A robot gripper keeps its jaws parallel by pairs of arms, and this part is the passive arm of a pair: it joins two hardened 8 mm m6 dowels 130 mm apart, which must turn with it, one in the gripper's side plate and one in the jaw. It moves in a gap of 5.4 mm between plate and jaw, beside a driven arm that is 11 mm wide on either side of its own centre line; their pivots are 26 mm apart, square to the gripper's axis, and both arms swing from −6° to 28° from that axis. It carries up to 600 N in compression, is wetted and handled with gloves, and 24 are needed a year.

The driven arm sets the width. At 28° the two centre lines are only 26 × cos 28° = 23 mm apart, and the other arm takes 11 mm of that. With 11 mm on this side too, a link 22 mm wide still passes with about 1 mm to spare.

The gap sets the thickness: 5 mm leaves 0.2 mm on each face.

The load is small for this section. Across an eye, 600 / ((22 − 8) × 5) = 9 MPa. As a strut, the flat bar would buckle only at about 9 kN.

It is laser cut from 5 mm 6061 plate, with full round ends. The eyes are reamed to 7.98 mm, so they grip the dowels, and the wear falls on the holes in plate and jaw. A laser-cut hole alone would be too rough for that grip. Black anodising protects the surface from washing water.

Sharp laser-cut edges can cut a glove, so the outline has a chamfer of 0.3 mm all round on both faces, cut before anodising.

The model, in CadQuery:

```python
"""Finger link."""

import cadquery as cq

FIRM = 0.02
EDGE_BREAK = 0.3  # chamfer on the cut edges that a hand meets
FINGER_L = 130
FINGER_T = 5
FINGER_EYE = 22
FINGER_PIN = 8
FINGER_SEAT = FINGER_PIN - FIRM  # the eyes grip their m6 pins

result = (
    cq.Workplane("XY", origin=(FINGER_L / 2, 0, -FINGER_T / 2))
    .slot2D(FINGER_L + FINGER_EYE, FINGER_EYE)
    .extrude(FINGER_T)
    .faces("|Z")
    .edges()
    .chamfer(EDGE_BREAK)  # the outline only, not the eyes
    .faces(">Z")
    .workplane(origin=(0, 0, 0))
    .pushPoints([(0, 0), (FINGER_L, 0)])
    .hole(FINGER_SEAT)
)
```
